- Fixed pin for the rear eye of the actuator that tips a sweeper's litter bucket.
- Datum: the outer face of a 6 mm steel cheek plate, z = 0, with a 16.2 mm hole for this part.
- Actuator eye: 22 mm wide, for a 12 mm pin, its middle at z = 27, where the actuator's gearbox clears the cheek. It swings as the bucket tips, and needs about 0.2 mm of play on each side.
- The eye is kept on by a DIN 6799 clip for a 10 mm groove, 1.2 mm thick. It must come off with hand tools.
- Load: 2,500 N across the pin, in both directions.
- A lifting link passes at z = 53.
- Rain and dust. 400 a year.

The load hangs 27 mm out from a thin plate, so the stud is stepped to follow the bending moment.

- A 16 mm spigot centres it in the plate's 6 mm, and the collar is welded all round to the plate's face.
- A 24 mm collar carries the load out to z = 15.8. At its root, 2,500 N x 27 mm over 1,357 mm³ gives 50 MPa.
- The 12 mm pin begins there. Its root is 11.2 mm from the middle of the eye: 28 N m over 170 mm³ is 165 MPa. That is the highest stress in the stud, and the reason for S355.

The collar's end locates the eye. The clip's groove starts 22.4 mm further on, which leaves 0.2 mm on each side of the eye. It lies outside the loaded length, so its smaller diameter costs no strength. The stud ends at z = 42.8, about 10 mm short of the passing link.

All steps are round and on one axis, so it is turned from bar. It is powder coated with the welded cheek, but the collar's end and the whole pin beyond it are masked. A coat of 0.08 mm on each wall would narrow the clip's groove from 1.25 mm to 1.09 mm, too little for the 1.2 mm clip. It would also thicken the pin to 12.16 mm and take 0.08 mm of the eye's play at the collar. The bare pin is greased against rust when the eye goes on, and again at each service, since rain washes the grease off.

CAD program (OpenSCAD, mm):

```openscad
// Cheek stud.

$fn = 96;

CHEEK_X = 293;
CHEEK_T = 6;
CHEEK_OUT = CHEEK_X + CHEEK_T;
TIP_X = 326;
EYE_PIN = 27;
EYE_SPIGOT = 16;
spigot = CHEEK_T;
face = CHEEK_OUT;

seat = TIP_X - 11.2 - face;

module turned(profile) {
    rotate_extrude()
        polygon(profile);
}

turned([
    [0, -spigot],
    [EYE_SPIGOT / 2, -spigot],
    [EYE_SPIGOT / 2, 0],
    [12, 0],
    [12, seat],
    [6, seat],
    [6, seat + 22.4],
    [5, seat + 22.4],
    [5, seat + 23.65],
    [6, seat + 23.65],
    [6, seat + EYE_PIN - 0.6],
    [5.4, seat + EYE_PIN],
    [0, seat + EYE_PIN]
]);
```
